The shoulder end of a robot's lower arm has a round opening, 152 mm across, through which the reducer's screws are tightened. It must be covered against hands and cartons.

Seven leads enter through the middle of this opening. They are already laid and connected when the cover goes on, and it must come off again without unplugging them. A bought slit grommet protects them; it fits a 40 mm hole in a 2 mm panel. Round the opening the arm is flat out to 195 mm diameter, with six M4 threads on a 168 mm circle, the first 30° from the arm's length. Nothing loads the cover except a knock. We build 300 robots a year.

Leads that are already connected cannot be threaded through a closed disc. The cover is therefore split across the middle, and this piece is one half; the second is the same piece turned round.

Each half is cut from a 184 mm disc, which covers the 152 mm opening with a 16 mm land and stays on the flat. The split lies along the arm's length, so that each half gets three of the six screws and none falls on the seam. Half of the 40 mm hole sits in the straight edge, and the two halves close on the grommet. I take 0.2 mm off each straight edge, so that paint and cutting errors cannot keep them apart.

The grommet asks for a 2 mm panel. In 5052 aluminium that is stiff enough for a knock. The blank is flat and laser cut, with 4.5 mm screw holes, and then painted.

CAD program (build123d, mm):

```python
"""Hub cover. One half of two, which close round the cables."""

from typing import NamedTuple
from build123d import *

class Thread(NamedTuple):
    d: float
    pitch: float
    clear: float  # clearance hole
    head: float  # ISO 4762 head
    key: float

    @property
    def core(self):
        return round(self.d - self.pitch + 0.01, 1)


M4 = Thread(4, 0.7, 4.5, 7, 3)


class Bolts(NamedTuple):
    """A bolt circle; deep is the tapped depth."""
    thread: Thread
    count: int
    pcd: float
    length: float
    deep: float
    start: float = 0


HUB_COVER_D = 184
HUB_COVER_BOLTS = Bolts(M4, 6, 168, 8, 8, 30)
COVER_THICK = 2


def bolt_circle(bolts):
    return PolarLocations(bolts.pcd / 2, bolts.count, bolts.start)


LARGE_GROMMET = (40, 32, 48, 2.2, COVER_THICK)  # hole, bore, flange, flange's thickness, panel
SEAM = 0.4  # between the halves of a cover

with BuildPart() as cover:
    with BuildSketch():
        Circle(HUB_COVER_D / 2)
        Circle(LARGE_GROMMET[0] / 2, mode=Mode.SUBTRACT)
        with bolt_circle(HUB_COVER_BOLTS):
            Circle(M4.clear / 2, mode=Mode.SUBTRACT)
        split(bisect_by=Plane.XZ.offset(SEAM / 2))
    extrude(amount=COVER_THICK)

result = cover.part
```
